- Holds a small motor in the plastic base of a window cleaning robot and takes its reaction torque.
- Datum: the motor's axis, lying level, and its mounting face.
- Motor: 28 mm across, 47 mm long, 100 g. Its face has a boss 10 mm across and 2 mm high, and two M2.5 threads 16 mm apart, one above the other.
- The can reaches 80 °C and may touch no plastic.
- Pocket in the base: floor 15 mm below the axis; side walls 19.96 mm apart at axis height and 19.65 mm at the floor. Its floor runs from 0.44 mm behind the face to 5.44 mm in front.
- A lid closes the pocket at axis height, from 1.9 mm in front of the face.
- Loads: 23 mN m of torque, 5 N sideways.
- A bearing elsewhere places the motor lengthwise, so this piece must let it shift 0.5 mm each way.
- 120,000 a year.

Heat decides the material: plastic at an 80 °C can would creep, so the plate is galvanised steel, 1.2 mm thick. At 120,000 a year a progressive die pierces, cuts and bends it in one pass.

The web lies on the motor's face, with a 10.1 mm hole for the boss and two of 2.7 mm for the screws. It rises 12.4 mm above the axis, which leaves 3 mm of metal over the upper screw.

Two flanges, 5 mm deep and 19.6 mm apart over their outsides, stand between the pocket's walls. The torque becomes a pair of forces of 23/19.6 = 1.2 N, which the plastic bears easily. The pocket's taper leaves almost no play at the foot and still lets the plate drop in.

The flanges stop 0.1 mm below the lid, so floor and lid trap the plate without a screw. Lengthwise the pocket in the brief would leave the plate 0.44 mm either way at the floor, 0.06 mm short of the 0.5 mm asked. Shorter flanges would add room only forward, since the web has to lie on the motor's face. So I ask the base's designer to make the pocket 0.1 mm longer at each end: its floor then runs from 0.54 mm behind the face to 5.54 mm in front, and the plate, with its flanges still 5 mm deep, can shift 0.54 mm either way.

The model, in build123d:

```python
"""Motor plate. Its web lies on the motor's face, with +X toward the floor; two flanges take the motor's torque and the sideways load."""

from build123d import *

WALL = 2
BASE_Z = 21
FLOOR_Z, SPLIT_Z = BASE_Z + WALL, 38  # heights in the robot: the pocket's floor, and the lid's underside, level with the motor's axis
MOTOR_SCREWS = 16
PLATE_T, PLATE_HALF, PLATE_FLANGE, PLATE_ARCH, PLATE_HOLES = 1.2, 9.8, 5, 5, (10.1, 2.7)


def outline(points):
    """A polygon; a third number at a corner is its radius."""
    with BuildSketch() as sketch:
        area = sum(a[0] * b[1] - a[1] * b[0] for a, b in zip(points, [*points[1:], points[0]]))
        Polygon(*[p[:2] for p in (points if area > 0 else points[::-1])], align=None)
        for x, y, radius in (p for p in points if len(p) > 2):
            fillet(sketch.vertices().sort_by_distance((x, y, 0))[0], radius)
    return sketch.sketch


def prism(points, plane, start, end):
    with BuildPart() as part:
        extrude(plane.offset(start) * outline(points), end - start, dir=plane.z_dir)
    return part.part


def slot(a, b, width):
    with BuildSketch() as sketch:
        SlotCenterPoint(((a[0] + b[0]) / 2, (a[1] + b[1]) / 2), b, width)
    return sketch.sketch


web, foot, top = PLATE_HALF - 2 * PLATE_T, SPLIT_Z - FLOOR_Z, 0.1
inner = PLATE_HALF - PLATE_T
with BuildPart() as plate:
    with BuildSketch():
        add(slot((-PLATE_ARCH, 0), (PLATE_ARCH, 0), 2 * web))
    extrude(amount=PLATE_T)
    add(prism([(-PLATE_HALF, PLATE_FLANGE), (-PLATE_HALF, 0, 2 * PLATE_T), (PLATE_HALF, 0, 2 * PLATE_T), (PLATE_HALF, PLATE_FLANGE),
               (inner, PLATE_FLANGE), (inner, PLATE_T, PLATE_T), (-inner, PLATE_T, PLATE_T), (-inner, PLATE_FLANGE)], Plane.YZ, top, foot))
    with BuildSketch():
        Circle(PLATE_HOLES[0] / 2)
        with GridLocations(MOTOR_SCREWS, 0, 2, 1):
            Circle(PLATE_HOLES[1] / 2)
    extrude(amount=PLATE_T, mode=Mode.SUBTRACT)

result = plate.part
```
